- The long bottom member on each side of a rack for solar modules. Loaded to 1,500 kg, the rack stands on four stands through it.
- Datum: the member's middle and underside; y along it, in mm.
- Four legs, 70 square tube with 2 walls, end 25 above the datum at y = ±660 and ±1,370.
- Feet, 60 square tube, are welded underneath at y = ±1,370. They sit under the middle of the member's width, 10 further inboard than the legs.
- Each foot carries 3.7 kN.
- Plastic bumpers of 60 diameter stand on top at y = ±1,020. Each is held from below by one M10 screw with a 16 head. Nothing may stick out underneath.
- People walk past the open ends.
- 300 a year.

With 25 mm between legs and feet, the member is flat: hollow section 100 x 25. Its 100 mm width gives the 70 mm legs a weld on every side, even with the feet set 10 mm inboard.

The member's side walls are 94 mm apart, outside the walls of both leg and foot. The load has to cross to them and back through the flat top and bottom, which bend, and the offset makes it lopsided. I choose a 3 mm wall for this.

The tube is sawn to 2,840 mm, 15 mm past the outer legs. At each bumper an 11 mm hole goes through the top wall and a 20.2 mm hole through the bottom one. The screw's head passes the lower wall and bears on the upper, so it stays inside. The end edges are broken by 0.3 mm at the bench, inside and out, because hands can reach them.

The model, in build123d:

```python
"""Rack skid. Drawn along z, which is the brief's y, about the middle of its section: its underside is at y = -12.5."""

from collections import Counter
from build123d import *

SKID = (100, 25)
SKID_HALF_L = 1420
SIDE_FENDER_Y = 1020
SKID_WALL = 3  # the skids bear the loaded rack between its legs and its feet
ACCESS_D = 20.2
EDGE_BREAK = 0.3  # on cut edges that a hand can meet, dressed before coating
CLEAR = {3: 3.4, 4: 4.5, 5: 5.5, 6: 6.6, 8: 9, 10: 11, 12: 13.5, 16: 18.5}
UP = (0, 0, 1)
RIGHT = (1, 0, 0)
BACK = (0, 1, 0)
ON_BASE = (Align.CENTER, Align.CENTER, Align.MIN)
CUT = Mode.SUBTRACT


def frame(origin, z=UP, x=None):
    """A place whose z axis points along z."""
    return Location(Plane(origin, x_dir=x or (BACK if abs(Vector(z).X) > 0.99 else RIGHT), z_dir=z))


def slab(w, l, z0, z1, r=0, mode=Mode.ADD, at=((0, 0),)):
    with BuildSketch(Plane.XY.offset(min(z0, z1))) as plan:
        with Locations(*at):
            RectangleRounded(w, l, r) if r else Rectangle(w, l)
    extrude(plan.sketch, amount=abs(z1 - z0), mode=mode)


def rod(d, start, way, length, mode=Mode.ADD):
    with Locations(frame(start, way)):
        Cylinder(d / 2, length, align=ON_BASE, mode=mode)


def break_edges(part, t, *diameters):
    """Chamfers a sheet or tube of thickness t on both of its skins: its outline, its windows and its circles of these diameters."""
    skins = [face for face in part.faces() if 2 * face.area / sum(e.length for e in face.edges()) > t + EDGE_BREAK]  # wider than a cut face
    borders = Counter(e for face in skins for e in face.edges())
    chamfer([e for e, count in borders.items() if count == 1 and (not e.is_closed or round(2 * e.radius, 2) in diameters)], EDGE_BREAK)


def tube(w, h, wall, length):
    """A length of hollow section along z, about its middle."""
    slab(w, h, -length / 2, length / 2, 2 * wall)
    slab(w - 2 * wall, h - 2 * wall, -length / 2, length / 2, wall, CUT)


def screw_way(at, way, across):
    """A hole for an M10 screw through a hollow section; its head passes the first wall and bears on the second."""
    rod(CLEAR[10], at, way, across, CUT)
    rod(ACCESS_D, at, way, across / 2, CUT)


with BuildPart() as skid:
    tube(*SKID, SKID_WALL, 2 * SKID_HALF_L)
    break_edges(skid, SKID_WALL)
    for s in (-1, 1):
        screw_way((0, -SKID[1] / 2, s * SIDE_FENDER_Y), BACK, SKID[1])

result = skid.part
```
